- A small roller lifts and guides the upper run of a robot's rubber track.
- It turns on a fixed steel pin, 6 mm across, between two fork cheeks 37 mm apart.
- Datum: the middle plane of fork and belt.
- The belt's inner face has a smooth strip, 10 mm to each side of that plane. Beyond it stand rows of teeth, 4.5 mm high.
- The roller's running surface lies 12 mm from the pin's axis.
- Load about 60 N when the robot reverses, at some 920 rpm; less when it drives forward.
- Mud, water and grit; nobody will grease it.
- 240 a year.

With no grease and plenty of water, a plain acetal roller on the steel pin is simpler than ball bearings, which would need seals. It is turned from bar, with bore and rim made in one chucking so that they run true.

The rim is 24 mm across and 18 wide, 1 mm clear of the teeth on each side, so it also keeps the belt central. Its edges are chamfered 0.5 mm. Beside it the roller drops to hubs of 12 mm, 6 below the belt's face, which the 4.5 mm teeth clear.

The hubs extend the bore to 36.6 mm and leave 0.2 at each cheek. Over that length the pressure is 60 / (6 × 36.6) = 0.27 MPa. At 0.29 m/s this comes near what dry acetal bears for long, so the roller is a wearing part. The bore of 6.1 mm leaves 0.1 of play on the pin. Swelling and warmth widen the bore of a free roller; cold narrows it, but only by about 0.02 over 40 degrees.

The model, in build123d:

```python
"""Jockey roller."""

from build123d import *

POD_GAP = 53
JOCKEY_D = 24
CHEEK_T = 8
RIM_W = 18


def outline(points, on=Plane.XY):
    """A polygon; a third number rounds that corner."""
    with BuildSketch(on) as sketch:
        with BuildLine():
            Polyline(*[p[:2] for p in points], close=True)
        make_face()
        for x, y, r in (p for p in points if len(p) > 2):
            fillet(sketch.vertices().sort_by_distance((x, y, 0))[0], r)
    return sketch.sketch


def half_section(*points):
    """Half the section of a turned piece, from (diameter, z, [corner radius])."""
    return outline([(p[0] / 2, *p[1:]) for p in points], Plane.XZ)


end, rim = POD_GAP / 2 - CHEEK_T - 0.2, RIM_W / 2
with BuildPart() as roller:
    half = [(JOCKEY_D, rim - 0.5), (JOCKEY_D - 1, rim), (12, rim), (12, end), (6.1, end)]
    revolve(half_section(*half, *[(d, -z) for d, z in half[::-1]]), Axis.Z)

result = roller.part
```
